Where a drive's 17 mm output shaft leaves its housing, this part closes the bearing bore, holds a 17 x 30 x 7 lip seal and backs up the outer ball bearing. Measured from the housing's end face, which is 78 mm across with four M6 threads on a 65 mm circle, the bearing's 40 mm outer ring lies 6 mm inside the 40 mm bore, and the shaft's seal track ends 16.5 mm outside. Shims of 0.1 to 1 mm, normally 0.5, go under this part to set the bearing's position; the bearing pushes outward with up to 5,100 N, oil must stay in, and 800 are made a year.

The 5,100 N goes straight from the bearing's outer ring into a spigot and on to four M6 bolts, about 1,275 N each. The spigot is 6.5 mm long: 6 mm to reach the ring, plus the normal shim. It is bored to 33 mm, so it touches only the outer ring.

Metal shims do not seal, so the spigot carries an O-ring of 36 x 2. The groove's floor is 36.8 mm across, which leaves 1.6 mm to the bore and squeezes the ring by a fifth.

The flange is 7.5 mm thick. A nose in front of it makes room for the seal's 8 mm deep seat and ends 15.5 mm from the housing, still over the seal track. It narrows from 50 to 43 mm and clears the bolt heads.

It is cast solid in iron in a sand mould, turned on both sides, drilled and painted.

CAD program (CadQuery, mm):

```python
"""Bearing cover. z runs along the shaft into the housing, whose end face lies at z = -94.5."""

import cadquery as cq

PLAY = 0.04
HUB_END, HUB_R = -94.5, 39
SHIM = 0.5
COVER_FACE, COVER_NOSE, COVER_BOLT_R = -102.5, -110, 32.5
OUT_BORE = 40
BEARING_A = -88.5
OUT_SEAL = 30

COVER_JOINT, COVER_SPIGOT, COVER_RING_Z = HUB_END - SHIM, (OUT_BORE - PLAY) / 2, -91.8
BEARING_COVER = [
    (OUT_SEAL / 2 + 0.4, COVER_NOSE), (21.5, COVER_NOSE), (25, COVER_FACE), (HUB_R, COVER_FACE), (HUB_R, COVER_JOINT),
    (COVER_SPIGOT, COVER_JOINT), (COVER_SPIGOT, BEARING_A - 0.5), (COVER_SPIGOT - 0.5, BEARING_A), (16.5, BEARING_A), (16.5, -98), (12, -98), (12, COVER_NOSE + 8),
    (OUT_SEAL / 2, COVER_NOSE + 8), (OUT_SEAL / 2, COVER_NOSE + 1)]
COVER_GROOVE = (18.4, COVER_RING_Z - 1.35, COVER_RING_Z + 1.35)  # for an O-ring 36 x 2

cover = cq.Workplane("XZ").polyline(BEARING_COVER).close().revolve(360, (0, 0), (0, 1))

# Round the nose, its root and the flange rim
cover = (
    cover.edges()
    .filter(lambda e: e.geomType() == "CIRCLE" and abs(e.Center().z - COVER_FACE) < 0.01)
    .fillet(1)
)
cover = (
    cover.edges()
    .filter(lambda e: e.geomType() == "CIRCLE" and abs(e.Center().z - COVER_NOSE) < 0.01 and e.radius() > 20)
    .fillet(1.5)
)

floor, start, end = COVER_GROOVE
groove = (
    cq.Workplane("XY", origin=(0, 0, start))
    .circle(OUT_BORE / 2)
    .circle(floor)
    .extrude(end - start)
)

bolt_holes = (
    cq.Workplane("XY", origin=(0, 0, COVER_FACE))
    .polarArray(COVER_BOLT_R, 0, 360, 4)
    .circle(6.6 / 2)
    .extrude(8)
)

result = cover.cut(groove).cut(bolt_holes)
```
